The wearer of a suction-held leg frees the limb with this one control, by wet fingers and without tools. It closes an air valve and, when unscrewed, must pull the valve's poppet open.

Datum: the outer end of the valve's housing, where the cap stops. Behind it the housing has a plain 14.4 mm nose, 2.5 long, then an M16 x 1 thread; a nut's face lies 8.5 behind the datum. The housing's bore is 12 mm. In it a spring of 7 mm outside diameter pushes against the cap.

The poppet's 4.5 mm stem passes out through the cap and ends 3.8 beyond the datum. An M3 button screw, 5.7 across and 1.7 high, goes into its end. Closed, 0.8 mm of play must remain under that screw, and nothing may catch on it. Air leaves through the cap. Salt water and sand; 50 a year.

Acetal doesn't corrode in salt water and needs no grease on a thread turned by hand, though sand can bind it and must be rinsed out. The cap is a turned part with milled grooves, 20 mm in diameter and 14.5 long.

Wet fingers slip on a smooth acetal side, so twelve grooves, 2 mm wide and 0.8 deep, run along the whole of it; they leave 1.2 mm of wall over the thread.

The M16 x 1 thread is 6.5 mm long. Beyond it a 15 mm bore clears the housing's nose, so the cap stops on the housing's end and stays 0.5 mm off the nut.

In the middle, a 4.6 mm hole, 3 mm long, guides the stem. Its outer face is the shoulder that catches the M3 screw: one turn lifts the cap by 1 mm, takes up the 0.8 mm of play and starts to draw the poppet. The screw lies in a well 6.5 mm wide and 3.5 deep, below the outer face when shut.

Four 2 mm vents stand at a radius of 5.5 mm, outside the spring, so it can't cover them. The outer rim is bevelled by 1.5 mm.

The part in build123d (millimetres):

```python
"""Valve cap. z points outward, and the brief's datum, the housing's outer end, lies at z = CAP_ROOM = 28."""

from build123d import *

LEAD_IN = 0.5
VALVE_GRIP = 15
VALVE_D = 16
VALVE_PITCH = 1
NUT_H = 4.5
NUT_GAP = 0.5
CAP_D, CAP_THREAD, CAP_GUIDE, CAP_GUIDE_L, CAP_BEVEL, VENTS, VENT_D, VENT_R = 20, 6.5, 4.6, 3, 1.5, 4, 2, 5.5
WELL_D, WELL_DEPTH = 6.5, 3.5  # the poppet's screw lies sunk in it, so that nothing can catch there
GROOVES, GROOVE_W, GROOVE_DEPTH = 12, 2, 0.8  # along the side, for wet fingers
CAP_Z = VALVE_GRIP + NUT_H + NUT_GAP
CAP_ROOM = CAP_Z + CAP_THREAD + 1.5 * VALVE_PITCH  # the cap is screwed tight on the housing's end
WELL_Z = CAP_ROOM + CAP_GUIDE_L
CAP_TOP = WELL_Z + WELL_DEPTH
UP = (Align.CENTER, Align.CENTER, Align.MIN)

with BuildPart() as cap:
    with Locations((0, 0, CAP_Z)):
        Cylinder(CAP_D / 2, CAP_TOP - CAP_Z, align=UP)
        chamfer(cap.faces().sort_by(Axis.Z)[0].edges(), LEAD_IN)
        chamfer(cap.faces().sort_by(Axis.Z)[-1].edges(), CAP_BEVEL)
        Hole(VALVE_D / 2, CAP_THREAD)  # M16 x 1
        Hole((VALVE_D - VALVE_PITCH) / 2, CAP_ROOM - CAP_Z)
    with Locations((0, 0, CAP_TOP)):
        CounterBoreHole(CAP_GUIDE / 2, WELL_D / 2, WELL_DEPTH)
        with PolarLocations(VENT_R, VENTS):
            Hole(VENT_D / 2)
        with PolarLocations(CAP_D / 2 - GROOVE_DEPTH, GROOVES):
            Box(GROOVE_W, GROOVE_W, CAP_TOP, align=(Align.MIN, Align.CENTER, Align.MAX), mode=Mode.SUBTRACT)

result = cap.part
```
